- Closes one stator slot of a 380/220 V alternator once the coils are in, so that no wire can reach the rotor.
- Datums: the shaft's axis and one end face of the core. The core is 260 mm long, of 0.5 mm steel laminations.
- The slot is 9.5 mm wide with parallel sides. Tooth tips close it inward at radius 102 mm, except for a 3 mm mouth in the middle. The rotor's surface runs at radius 99 mm.
- Slot liner and packed 1.4 mm wires begin at radius 104 mm. Beyond the core's ends, the coils' end turns stay outside radius 104.5 mm.
- Load: the wires' spring-back, and vibration at 1,500 rpm.
- Creepage at the core's ends: at least 6.3 mm.
- Class H insulation, up to 180 °C; the wound core is soaked in varnish and baked.
- 36 slots a machine, 14,400 pieces a year.

A 1.4 mm wire can slip out through a 3 mm mouth, so the slot needs a strip that bears on both tooth tips. At 9.4 mm wide it overlaps each tip by (9.4 − 3) / 2 = 3.2 mm and has 0.05 mm of play a side for sliding in.

It is 2 mm thick, which fills the room between the tips and the liner. The wires cannot shift inward, and the strip still passes inside the end turns.

The length is 276 mm, 8 mm beyond the core at each end. That covers the 6.3 mm of creepage where the wires leave the steel.

A metal strip would bridge the laminations' edges and let eddy currents flow. I use pultruded glass-fibre plastic, with a resin rated for class H. Its fibres run lengthwise, which keeps a thin strip stiff while it is pushed in from one end.

The section is a plain rectangle throughout, so each wedge is only sawn to length. A year takes 14,400 × 0.276 = about 4,000 m of strip.

The part in FreeCAD (millimetres):

```python
"""Slot wedge."""

import FreeCAD as App
import Part
from FreeCAD import Vector

CORE_L = 260
SLOT_W = 9.5
SLOT_WEDGE_T = 2

tips = 102
top = tips + SLOT_WEDGE_T
length = CORE_L
cuff = 8

half = SLOT_W / 2 - 0.05

wedge = Part.makeBox(length + 2 * cuff, top - tips, 2 * half, Vector(-cuff, tips, -half))

result = wedge
Part.show(result)
```
